Bottom panel of an underwater vehicle's frame. Datum: x aft from the bow, y to starboard, mm.

- Side plates, inner faces y ±555: M8 into the panel's edges at x 690/780/875/1150/1245/1335/1610/1700/1790/1880/1970/2060.
- Aluminium frames on top, M8 from below: y ±182.5 at x 820/1000/1170/1330; x 1427.5 at y ±100/±300/±490; x 672/708 at y ±490.
- Tank, M10: radius 100 about (1195,0), at 45°.
- Pump, M10: x 1490/1570, y -220/5.
- Six 12 kg weights, M10: ±60 in y about (2058,±110), (2058,±340), (1974,-100), (1974,-315).
- Valve packs, M6: x 915/1075, y ±493/±525.
- Thruster feet, M8: ±22 by ±38 about (1869.5,±461), the longer way 35° outboard of ahead; 785 N acts 245 above.

Wash passes at x 1630–1900, |y|<240; x 1550–1770, |y| 330–470; x 830–990, |y|<120. Keep x<740, |y|<450 open for bolts. Seawater, 4–30 °C. Ten yearly.

The panel is large, lies in seawater and adds to a weight that has to be floated. I rout it from 25 mm polypropylene: about 28 kg, and it floats.

Its front edge stops at x 760 to leave the bolts free. Two prongs outside y ±462 run on to x 620 and reach the forward frame screws. Four windows with 40 and 60 mm corners let the wash through.

Polypropylene holds threads badly, so each side joint is a 9 mm hole, 44 deep in the edge, that meets a cross hole for a barrel nut 28 mm in. All other screws come from below, with washers sunk 10 mm, or 12 for M10, so nothing hangs under the floor.

The plastic moves more with temperature than the aluminium on it. Those M8 holes are therefore 11 mm, with room for 24 mm washers, and leave 1.5 mm of play each way. Between 20 and 4 °C the outermost screws need about 1 mm.

CAD program (FreeCAD, mm):

```python
"""Floor."""

import FreeCAD as App
import Part
from FreeCAD import Vector
from math import cos, radians, sin

UP = Vector(0, 0, 1)
SIDES = (-1, 1)  # port, starboard
CLEARANCE = {3: 3.4, 4: 4.5, 5: 5.5, 6: 6.6, 8: 9, 10: 11, 12: 13.5}
WASHER, WIDE_WASHER = {6: (12, 1.6), 8: (16, 1.6), 10: (20, 2)}, (24, 2)  # diameter and thickness of the captive washers that bear on plastics


def polar(r, angle, about=(0, 0)):
    return about[0] + r * cos(radians(angle)), about[1] + r * sin(radians(angle))


def circle_of(r, count, first=0):
    return [polar(r, first + k * 360 / count) for k in range(count)]


def corners_of(x, y):
    return [(-x, -y), (x, -y), (x, y), (-x, y)]


def both_sides(spots):
    return [(x, side * y) for side in SIDES for x, y in spots]


def on_z(z, spots):
    return [Vector(x, y, z) for x, y in spots]


def window(x0, y0, x1, y1, r):
    box = Part.makeBox(x1 - x0, y1 - y0, PLATE, Vector(x0, y0, 0))
    upright = [e for e in box.Edges if e.BoundBox.ZLength > PLATE / 2]
    return box.makeFillet(r, upright)


def holes(shape, d, depth, way, mouths):
    return shape.cut([Part.makeCylinder(d / 2, depth, mouth, way) for mouth in mouths])


def washer_holes(shape, size, depth, way, mouths, sunk, wide=False):
    """Under a wide washer the screw has 1.5 of play each way, so that the plastic can grow on the metal."""
    shape = holes(shape, size + 3 if wide else CLEARANCE[size], depth, way, mouths)
    return holes(shape, WIDE_WASHER[0] + 4 if wide else WASHER[size][0] + 1, sunk, way, mouths)


PLATE = 25
HALF_WIDTH = 555
STERN_X = 2110
SUNK, DEEP_SUNK = 10, 12  # counterbores in the panels, for M6 and M8, and for M10
BARREL_HOLE_D = 16.25
BARREL_NUT_IN = 28
EDGE_HOLE_DEPTH = 44
FLOOR_SCREW_X = [690, 780, 875, 1150, 1245, 1335, 1610, 1700, 1790, 1880, 1970, 2060]
FORE_BEAM_X = 465
AFT_BEAM_X = 690
METAL_PLATE, KEEL_IN, AFT_FRAME_X = 15, 175, 1420
KEEL_Y, AFT_FRAME_MID = KEEL_IN + METAL_PLATE / 2, AFT_FRAME_X + METAL_PLATE / 2
FLOOR_FRONT_X, FLOOR_PRONG_X, FLOOR_PRONG_Y = 760, 620, 462
KEEL_FLOOR_X = [820, 1000, 1170, 1330]
AFT_FRAME_SCREW_Y = [-490, -300, -100, 100, 300, 490]
BEAM_FLOOR_Y = 490
VECTOR_ANGLE = 35
THRUSTER_Y = 385
PYLON_FOOT_SCREWS = corners_of(22, 38)
AFT_THRUSTER_X = 1978
PYLON_AT = 132.5  # from the duct's centre


def foot_plate_screws(side):
    ahead, aside = polar(1, VECTOR_ANGLE)
    outward = Vector(-ahead, side * aside, 0)
    across = UP.cross(outward)
    foot = Vector(AFT_THRUSTER_X, side * THRUSTER_Y, 0) + outward * PYLON_AT
    return in_plan([foot + across * x + outward * z for x, z in PYLON_FOOT_SCREWS])


def in_plan(points):
    return [(point.x, point.y) for point in points]


HYDRAULIC_FEET = [(x - FORE_BEAM_X, y) for x in (FORE_BEAM_X, AFT_BEAM_X) for y in (-40, 40)]
PUMP_X, PUMP_Y = 1530, -220  # far aft, to balance the vehicle's two manipulator arms at the bow
TANK_X, TANK_FEET = 1195, circle_of(100, 4, 45)
BOX_FEET = [(x, z) for x in (-80, 80) for z in (20, 52)]
VALVE_X, VALVE_Y = 995, 545
BALLAST_SPOTS = both_sides([(2058, 110), (2058, 340)]) + [(1974, -100), (1974, -315)]
BALLAST_PITCH = 120

FLOOR_M6 = both_sides([(VALVE_X + x, VALVE_Y - z) for x, z in BOX_FEET])
FLOOR_M8 = both_sides([(x, KEEL_Y) for x in KEEL_FLOOR_X] + [(AFT_BEAM_X + dx, BEAM_FLOOR_Y) for dx in (-18, 18)]) + [(AFT_FRAME_MID, y) for y in AFT_FRAME_SCREW_Y]
TANK_SCREWS = [(TANK_X + x, y) for x, y in TANK_FEET]
PUMP_SCREWS = [(PUMP_X - y, PUMP_Y + x) for x, y in HYDRAULIC_FEET]
BALLAST_SCREWS = [(x, y + side * BALLAST_PITCH / 2) for x, y in BALLAST_SPOTS for side in SIDES]


def joint_holes(shape, places):
    """Barrel-nut joints along both edges that meet the side plates."""
    shape = holes(shape, BARREL_HOLE_D, PLATE, UP, on_z(0, both_sides([(x, HALF_WIDTH - BARREL_NUT_IN) for x in places])))
    for side in SIDES:
        shape = holes(shape, CLEARANCE[8], EDGE_HOLE_DEPTH, Vector(0, -side, 0), on_z(PLATE / 2, [(x, side * HALF_WIDTH) for x in places]))
    return shape


def panel_screws(shape, size, spots, wide=False):
    return washer_holes(shape, size, PLATE, UP, on_z(0, spots), DEEP_SUNK if size == 10 else SUNK, wide)


port_edge = [(FLOOR_FRONT_X, -FLOOR_PRONG_Y), (FLOOR_PRONG_X, -FLOOR_PRONG_Y), (FLOOR_PRONG_X, -HALF_WIDTH), (STERN_X - 10, -HALF_WIDTH)]
corners = on_z(0, port_edge + [(x, -y) for x, y in port_edge[::-1]])
floor = Part.Face(Part.makePolygon(corners + corners[:1])).extrude(Vector(0, 0, PLATE))
prong_corners = [e for e in floor.Edges if e.BoundBox.ZLength > PLATE / 2 and abs(abs(e.CenterOfMass.y) - FLOOR_PRONG_Y) < 0.01]
floor = floor.makeFillet(20, prong_corners)
for opening in (window(1620, -250, 1915, 250, 60), window(1540, 320, 1780, 480, 40), window(1540, -480, 1780, -320, 40), window(820, -130, 1000, 130, 40)):
    floor = floor.cut(opening)  # the thrusters' wash passes here
floor = panel_screws(floor, 6, FLOOR_M6)
floor = panel_screws(floor, 8, FLOOR_M8, wide=True)
floor = panel_screws(floor, 8, [spot for side in SIDES for spot in foot_plate_screws(side)])
floor = panel_screws(floor, 10, TANK_SCREWS + PUMP_SCREWS + BALLAST_SCREWS)
floor = joint_holes(floor, FLOOR_SCREW_X)

result = floor.removeSplitter()
Part.show(result)
```
